Ten of these in each robot, 3,000 a year, hold a 4 mm aluminium top plate over the 5 mm floor of a plastic cover. The floor's upper face and the plate's underside must stay 55 mm apart. An M4 x 12 countersunk screw comes through the plate from above and an M4 x 12 button-head screw through the floor from below, on the same axis. The floor's inner edge is 24 mm from that axis, and cables run alongside. The top plate weighs about 3.5 kg and has fourteen supports in all, so the screws' clamping is the main load. It must be possible to take the plate off and leave the supports in place.

A pillar with a thread in each end gives each screw its own hold: the lower one is there to keep it on the floor while the top plate comes off. Undoing the upper screw twists the pillar the way that unscrews it from the lower one, and a smooth round bar would give a spanner no grip. So it has two flats, 8 mm across and 8 mm long, milled at mid-length where the bar is solid; with the lifting deck off, a thin spanner reaches them through the plate's middle opening and holds the pillar still. For that the flats must run towards the opening, so a spanner holds them that way while the lower screw is tightened.

I turn it from 10 mm drawn 6061 bar, 55 mm long. Round an M4 thread that leaves a 3 mm wall, enough for clamping screws and a few newtons of plate, and it stays slim beside the cables. Steel would only add weight here.

The upper screw reaches 8 mm into it and the lower one 7 mm. Both threads are 12 mm deep, so neither screw bottoms before it clamps. They are alike, so the part goes in either way up. Outer edges have a 0.5 mm chamfer. Drawn bar needs no turning on its outside, and no coating indoors.

The model, in CadQuery:

```python
"""Band spacer."""

import cadquery as cq

PITCH = {3: 0.5, 4: 0.7, 5: 0.8, 6: 1, 8: 1.25, 10: 1.5}
LEAD_IN = 0.5
HEIGHT = 334
BAND_LOW = 270
BAND_T = 5
TOP_T = 4
M4_END = (4, 12)
SPACER_D = 10
SPACER_L = HEIGHT - TOP_T - BAND_LOW - BAND_T
FLATS_W, FLATS_L = 8, 8  # across and along; a spanner holds the pillar by them while the upper screw is undone


diameter = SPACER_D
length = SPACER_L
low = M4_END
high = M4_END

part = cq.Workplane("XY").circle(diameter / 2).extrude(length).edges("%CIRCLE").chamfer(LEAD_IN)

for (thread, depth), end in ((low, "<Z"), (high, ">Z")):
    part = (
        part.faces(end)
        .workplane(origin=(0, 0, 0))
        .hole(thread - PITCH[thread], depth + 3 * PITCH[thread])
        .faces(end)
        .workplane(origin=(0, 0, 0))
        .hole(thread, depth)
    )

flats = (
    cq.Workplane("XY", origin=(0, 0, length / 2))
    .rarray(1, FLATS_W + diameter, 1, 2)
    .box(diameter, diameter, FLATS_L)
)

result = part.cut(flats)
```
